- Base for a camera mast that stands ahead of its two supporting posts.
- Datum: mast axis; x forward, y left.
- Above: a round mast foot, 184 mm across, with six M5 screws on a 160 mm circle, the first at 30°. Its rim reaches over one screw of each post, where nothing may stand proud.
- Below: two posts of 40 x 40 mm, centred at x −68, y ±72. Each has four M5 threads in its end, 10 mm to each side of its centre in x and y.
- Load: a 100 N push on the camera head, 1.5 m above, from any side.
- One a year. Water and sand should drain from the foot's middle.

The mast overhangs its posts by 68 mm, so the plate works in bending. The push gives 100 N x 1.5 m = 150 N m. It is weakest across the mast's axis, where the middle hole and two of the tapped holes leave 184 − 90 − 2 x 5 = 84 mm of its width. At 10 mm thick, and with no help from the foot, that makes 150,000 / (84 x 10² / 6) = 107 MPa, under half of the 240 MPa proof stress of 6061-T6.

The outline follows the foot in front and widens to square corners over the posts. It is laser-cut, then drilled, tapped and countersunk.

The foot's six M5 screws go into threads in the plate itself, 10 mm long, so no nuts have to be held from below. The eight screws into the posts are countersunk, so the foot lies flat over the two that it covers.

A 90 mm hole in the middle saves weight where the foot spans it, and lets water and sand fall through.

CAD program (build123d, mm):

```python
"""Mast plate."""

from math import cos, radians, sin
from build123d import *

X_FRONT = 650
X_MIDDLE = 10
PIVOT_X = (X_FRONT + X_MIDDLE) / 2
PIVOT_BACK = 40
CELL = 20
CROSS_X = PIVOT_X - PIVOT_BACK - CELL
MAST_X = 338
FOOT_D = 184
FOOT_PCD = 160
MAST_PLATE_T = 10
MAST_POST_Y = 72
MAST_POST_SCREWS = [(CROSS_X + u, s * MAST_POST_Y + v) for s in (-1, 1) for u in (-10, 10) for v in (-10, 10)]


def circle_of(count, diameter, start=0):
    return [(diameter / 2 * cos(radians(a)), diameter / 2 * sin(radians(a))) for a in (start + 360 * k / count for k in range(count))]


FOOT_HOLES = circle_of(6, FOOT_PCD, 30)
CUT = Mode.SUBTRACT
CENTRE = [(0, 0)]


def boss(d, z0, z1, spots=CENTRE, on=Plane.XY, mode=Mode.ADD):
    with Locations(*[on.location * Pos(u, v, (z0 + z1) / 2) for u, v in spots]):
        Cylinder(d / 2, abs(z1 - z0), mode=mode)


def hole(d, z0, z1, spots=CENTRE, on=Plane.XY):
    boss(d, z0, z1, spots, on, CUT)


def countersink(d, z, depth, spots=CENTRE, on=Plane.XY):
    """A 90 degree cone, d across at z; a negative depth goes down."""
    with Locations(*[on.location * Pos(u, v, z + depth / 2) * Rot(180 * (depth < 0), 0, 0) for u, v in spots]):
        Cone(d / 2, d / 2 - abs(depth), abs(depth), mode=CUT)


with BuildPart() as plate:
    with BuildSketch() as plan:
        Circle(FOOT_D / 2)
        Rectangle(MAST_X - CROSS_X + CELL, FOOT_D, align=(Align.MAX, Align.CENTER))
        fillet(plan.vertices().group_by(Axis.X)[0], 5)
    extrude(amount=MAST_PLATE_T)
    hole(90, 0, MAST_PLATE_T)
    hole(5, 0, MAST_PLATE_T, FOOT_HOLES)
    over_posts = [(x - MAST_X, y) for x, y in MAST_POST_SCREWS]
    hole(5.5, 0, MAST_PLATE_T, over_posts)
    countersink(11.2, MAST_PLATE_T, -3, over_posts)

result = plate.part
```
